- Lines the bay into which the rear of a sample carousel turns. It catches spills and parts the samples from motors and cooling air.
- Datum: the carousel's axis at the tops of four M3 posts; y to the rear. Posts at (±22, 21) and (±36, 50).
- The carousel's disc, radius 91, has its underside 24.5 above the datum. Tubes hang from it down to 3.5. A skirt 84 across hangs under its middle, down to 2.5.
- The bay's front opening is 176 wide, begins at y = 15.5 and ends 53.5 up. The housing's face, 3 thick, leans back by 15° from y = 42, 8.9 up. Above the opening a curved scoop reaches back to y = 69 in the middle and 65 at x = ±34.
- A cooler 38 wide rises from below, its front at y = 59.5.
- A probe and two sensors work from behind, within x = ±33.
- A plate stands behind at y = 99.
- Urine, serum, disinfectant. 400 a year.

A box open to the front is wanted, with a way in for the cooler below and for probe and sensors behind. I laser-cut it from 1 mm 5052 aluminium, which bends without cracking, and fold the roof first, then the sides, then the back. Black anodising stands up to wiping with neutral disinfectants; bleach and alkaline cleaners attack it.

The floor lies on the posts, 1 mm thick, so the tubes' tips pass 2.5 mm above it, and the skirt 1.5 mm. A tongue 174 mm wide runs forward through the opening, 1 mm clear on each side.

The back's inner face is at y = 93, 2 mm behind the disc. Back and roof come in two halves with 68 mm between them, which leaves probe and sensors free. The roof lies just above the opening's upper edge, and the sides are cut to the face's 15°.

The notch for the cooler is 42 mm wide and begins at y = 57.5: 2 mm clear at the front and sides. It has no lip, so a large spill can run over its edge. The tongue's edges and the floor's rear edge beside the notch are as open. At each rear corner side and back stand 4 mm apart, to keep the bends clear of each other, and there even a small spill would run out. So after anodising I close both corners with silicone, over their full height and across the hole at their foot, with tape behind it until it has cured; only then is the tray fitted. The silicone must be a neutral-cure one, as the acid from the acetic kind attacks aluminium. The model shows the sheet alone.

The model, in CadQuery:

```python
"""Drip tray. Floor, sides, back and roof of the bay; the cooler rises through its notch. x counts from the carousel's axis, y from 63 behind it, z from the posts' tops."""

from math import radians, tan
import cadquery as cq

FACE_LEAN = 15


def slope(degrees):
    return tan(radians(degrees))


def pair(dx, y=0, x=0):
    return [(x - dx / 2, y), (x + dx / 2, y)]


SLOT_W = 176
SLOT_FRONT = -47.5
TRAY_T, TRAY_H, TRAY_HALF, TRAY_Y, TRAY_ROOF, TRAY_GAP, TRAY_NOTCH = 1, 55, 92.5, (-17, 30.5), 4, 34, (42, -5.5)  # lines the bay behind the slot
TRAY_POSTS = [*pair(44, -42), *pair(72, -13)]

t, (knee, rear), front = TRAY_T, TRAY_Y, SLOT_FRONT + 1

# floor and sides, folded with an inside radius of one thickness
outer, inner = TRAY_HALF + t / 2, TRAY_HALF - t / 2
part = (
    cq.Workplane("XZ", origin=(0, knee, 0))
    .moveTo(-outer, TRAY_H - 1)
    .lineTo(-outer, 2 * t)
    .tangentArcPoint((2 * t, -2 * t))
    .lineTo(outer - 2 * t, 0)
    .tangentArcPoint((2 * t, 2 * t))
    .lineTo(outer, TRAY_H - 1)
    .lineTo(inner, TRAY_H - 1)
    .lineTo(inner, 2 * t)
    .tangentArcPoint((-t, -t))
    .lineTo(-inner + t, t)
    .tangentArcPoint((-t, t))
    .lineTo(-inner, TRAY_H - 1)
    .close()
    .extrude(knee - rear + 3.5)
)

# the sides lean back with the housing's face
part = part.cut(
    cq.Workplane("YZ")
    .polyline([(knee, 4), (knee + (TRAY_H - 4) * slope(FACE_LEAN), TRAY_H), (knee, TRAY_H)])
    .close()
    .extrude(TRAY_HALF + t, both=True)
)

# back and roof, either side of the gap
back, top = rear + t / 2, TRAY_H + t / 2
for x in (TRAY_GAP, 3 - TRAY_HALF):  # the open corners beside the back are closed with neutral-cure silicone after anodising
    part = part.union(
        cq.Workplane("YZ", origin=(x, 0, 0))
        .moveTo(knee, 0)
        .lineTo(back - 2 * t, 0)
        .tangentArcPoint((2 * t, 2 * t))
        .lineTo(back, top - 2 * t)
        .tangentArcPoint((-2 * t, 2 * t))
        .lineTo(TRAY_ROOF, top)
        .lineTo(TRAY_ROOF, top - t)
        .lineTo(back - 2 * t, top - t)
        .tangentArcPoint((t, -t))
        .lineTo(back - t, 2 * t)
        .tangentArcPoint((-t, -t))
        .lineTo(knee, t)
        .close()
        .extrude(TRAY_HALF - 3 - TRAY_GAP)
    )

# the floor's tongue through the slot
part = part.union(
    cq.Workplane("XY", origin=(0, front, 0))
    .box(SLOT_W - 2, knee - front + 10, t, centered=(True, False, False))
    .edges("|Z")
    .fillet(2)
)

# the cooler's notch and the posts' holes
part = part.cut(
    cq.Workplane("XY", origin=(0, TRAY_NOTCH[1], 0))
    .box(TRAY_NOTCH[0], 60, t, centered=(True, False, False))
    .edges("|Z")
    .fillet(3)
)
part = part.cut(cq.Workplane("XY").pushPoints(TRAY_POSTS).circle(1.7).extrude(t))

result = part
```
